The volume set on our hand-held pipette is read from three small wheels inside the handle. I need the pane that covers them and makes them easier to read.

The wheels are 15 mm across, turn about the handle's axis and are stacked 6.5 mm apart, with the stack centred on the opening. The lowest carries 50 ticks a turn, each worth 0.02 µL, between 7 and 9.7 mm below the pane's middle. They need a mark to be read against.

The handle has a rebate 10.4 mm wide and 20 mm high. Its flat floor lies 10.3 mm from the axis, and the clear opening behind it is 7.6 mm wide. Outside, the handle is round with a radius of about 12.4 mm, and fingers slide over the joint. The pane is wiped with 70% ethanol. Plan for 8,000 a year.

A flat pane would cover the wheels but not enlarge them, so this one is a lens. Its back is flat, to sit on the rebate's floor, and its front has a radius of 12.35 mm, which also continues the handle's surface. In polycarbonate that gives a focal length of 12.35 / 0.585 = 21 mm. With the wheels about 4 mm behind the front surface, in optical terms, the ticks look 1 / (1 − 4.1 / 21) = 1.2 times as far apart.

It is injection moulded in clear PC, because acrylic tends to craze in ethanol. The pane is about 2 mm thick in the middle and 1 mm at its long edges. It is 0.1 mm smaller than the rebate on each side, which leaves room for adhesive, and the edges lean 2° for draft.

The index is a V-groove 3 mm long in the back, in front of the lowest wheel's ticks. There it is out of reach of wiping, and nearer the ticks than a line on the front, which reduces parallax.

The part in build123d (millimetres):

```python
"""Window. A plano-convex pane that enlarges the counter, with an index line behind.

The origin is in the middle of the pane's back, 10.3 mm from the handle's axis; +X points outward and +Z up the handle.
"""

from build123d import *

BODY_OUT = ((0, 12.2, 21.8), (94.6, 12.5, 24.4))
WINDOW_X = 10.3
WINDOW_W = 10.4
WINDOW_H = 20
GEAR_H = 1.6
WHEEL_PITCH = 6.5
CUT = Mode.SUBTRACT

with BuildPart() as p:
    with BuildSketch(Plane.YZ):
        Rectangle(WINDOW_W - 0.2, WINDOW_H - 0.2)
    extrude(amount=3, taper=2)
    with Locations((-WINDOW_X, 0)):
        Cylinder((BODY_OUT[0][1] + BODY_OUT[1][1]) / 2, WINDOW_H, mode=Mode.INTERSECT)
    with Locations((0, 0, -WHEEL_PITCH - GEAR_H)):
        Box(0.4, 0.4, 3, rotation=(0, 0, 45), mode=CUT)

result = p.part
```
